- Keeps a ball screw's drive block from turning with the screw. One sits on each side of the block.
- Datum: the screw's centreline in plan (y = 0) and the block's underside; x along the screw.
- Block: side face at y = 35.5. Its underside has a rebate 6 deep, from y = 20 outward and 44 long between its corner radii, with two M5 threads at x = ±8, y = 28.
- Guide: a greased bronze slot 6.2 high, open at y = 36, bottom at y = 42.5.
- Motion: 192 mm each way, at 14 mm/s.
- The block must still be able to tip slightly with the nut.
- Screw thrust peaks at 70 kN with a 10 mm lead.
- It is fitted after the block's sides have been ground.
- Yearly need: 160.

At 70 kN and a 10 mm lead the screw's torque is 70 × 10 / 2π = 111 N m. Two tongues, bearing 78 apart, hold it with 1.4 kN each. The one that is pressed down hangs on its screws, 11 inside the force. The drilled section there has a modulus of about 160 mm³ and sees 1,430 × 11 / 160 = 98 MPa, so plain C45 is enough, and it runs well on greased bronze.

The piece is 44 × 22 × 6, sawn from bright flat bar whose thickness already fits the slot with 0.1 above and below. It fills the rebate's depth and reaches y = 42, which leaves 0.5 to the slot's bottom. It is no longer than 44, so that the block can tip with the nut and not jam.

Two M5 countersunk screws enter from below, with their heads flush, so nothing hangs under the block.

CAD program (build123d, mm):

```python
"""Block tongue. It is short, so that the block can tip with the nut."""

from build123d import *

CLEAR = {3: 3.4, 4: 4.5, 5: 5.5, 6: 6.6, 8: 9, 10: 11, 12: 13}
SINK = 2.24  # ISO 10642 head, in thread diameters
TONGUE = (44, 42, 6)
TONGUE_ROOT = 20
TONGUE_SCREWS = [(-8, 28), (8, 28)]
X, Y, Z = Vector(1, 0, 0), Vector(0, 1, 0), Vector(0, 0, 1)
DOWN = (Align.CENTER, Align.CENTER, Align.MAX)


def facing(point, way, x_dir=None):
    """A place at a point, with its z along way."""
    way = Vector(way)
    return Location(Plane(point, x_dir or (Y if abs(way.X) > 0.5 else X), way))


def block(x, y, z, mode=Mode.ADD):
    """A box between the limits given on each axis."""
    with Locations((sum(x) / 2, sum(y) / 2, sum(z) / 2)):
        Box(abs(x[1] - x[0]), abs(y[1] - y[0]), abs(z[1] - z[0]), mode=mode)


def holes(points, out, d, depth):
    """Holes from points on a face that looks along out."""
    with Locations(*(facing(p, out) for p in points)):
        Cylinder(d / 2, depth, align=DOWN, mode=Mode.SUBTRACT)


def countersinks(points, out, size, depth):
    holes(points, out, CLEAR[size], depth)
    with Locations(*(facing(p, out) for p in points)):
        Cone(CLEAR[size] / 2, SINK * size / 2, (SINK * size - CLEAR[size]) / 2, align=DOWN, mode=Mode.SUBTRACT)


length, reach, thickness = TONGUE
with BuildPart() as p:
    block((-length / 2, length / 2), (TONGUE_ROOT, reach), (0, thickness))
    countersinks([(x, y, 0) for x, y in TONGUE_SCREWS], -Z, 5, thickness)

result = p.part
```
